- Sits on a small gearmotor and turns the height screw of a mower's cutter through one larger gear.
- Datum: the motor's mounting face.
- Shaft: 6 mm, with a flat that leaves 5.5 mm. The flat runs from 10 to 16 mm above the datum, where the shaft ends.
- Mating gear: acetal, 54 teeth, module 1, 20° pressure angle, from 11.5 to 17 mm above the datum. Centre distance 36 mm, in moulded plastic.
- Screw heads under it reach 6 mm above the datum; a lid lies 23 mm above it.
- Torque 0.2 N·m at 220 rpm, both ways, for about 20 s at a time.
- Dry, inside a closed housing. 40,000 a year.

The centre distance sets the tooth count: 2 x 36 / 1 - 54 = 18, a ratio of 3:1. The load is small. 0.2 N·m at a pitch radius of 9 mm is 22 N, and over the 5.5 mm of mesh the tooth root sees about 13 MPa. A moulded plastic gear is enough, and it comes out of the tool with its teeth finished. I take PA6, because unlike plastics wear less on each other than acetal on acetal.

The pinion is 7 mm wide and overlaps the mating gear by 1 mm below and 0.5 mm above, so the mesh stays full if either sits slightly high or low. It clears the screw heads by 4.5 mm.

Centre distance and teeth both vary in moulded plastic, so the teeth are thinned by 0.12 mm, half of the pair's 0.24 mm of backlash. The D-shaped bore is 5.9 mm, a press fit on the shaft, so it needs no screw.

The model, in CadQuery:

```python
"""Pinion, on the motor shaft's axis; the motor's mounting face is at z = 227."""

import math
import cadquery as cq

MODULE = 1
PINION_TEETH = 18
GEAR_Z = 238.5
GEAR_W = 5.5


def polar(r, degrees):
    return r * math.cos(math.radians(degrees)), r * math.sin(math.radians(degrees))


def teeth(count, z0, z1, start):
    """An involute spur gear, 20 degrees, with 0.24 of backlash on the pair."""
    pitch = MODULE * count / 2
    base, tip, root = pitch * math.cos(math.radians(20)), pitch + MODULE, pitch - 1.25 * MODULE
    roll = lambda r: math.degrees(math.tan(math.acos(base / r)) - math.acos(base / r))
    half = lambda r: 90 / count - math.degrees(0.06 / pitch) + roll(pitch) - roll(max(r, base))
    radii = [base + (tip - base) * k / 2 for k in range(3)]
    profile = cq.Workplane("XY", origin=(0, 0, z0))
    for k in range(count):
        a = start + 360 * k / count
        spot = lambda r, s, a=a: polar(r, a + s * half(r))
        rising, falling = [spot(r, -1) for r in radii], [spot(r, 1) for r in radii[::-1]]
        foot = spot(root, -1)
        profile = profile.lineTo(*foot) if k else profile.moveTo(*foot)
        profile = (
            profile.lineTo(*rising[0])
            .threePointArc(rising[1], rising[2])
            .lineTo(*falling[0])
            .threePointArc(falling[1], falling[2])
            .lineTo(*spot(root, 1))
        )
    return profile.close().extrude(z1 - z0)


def d_shaft(d, z0, z1):
    plane = cq.Workplane("XY", origin=(0, 0, z0))
    flat = plane.box(d + d / 2 - 0.5, 2 * d, z1 - z0, centered=False).translate((-d, -d, 0))
    return plane.circle(d / 2).extrude(z1 - z0).intersect(flat)


pinion = teeth(PINION_TEETH, GEAR_Z - 1, GEAR_Z + GEAR_W + 0.5, 270)
pinion = pinion.cut(d_shaft(5.9, GEAR_Z - 2, GEAR_Z + GEAR_W + 1))

result = pinion
```
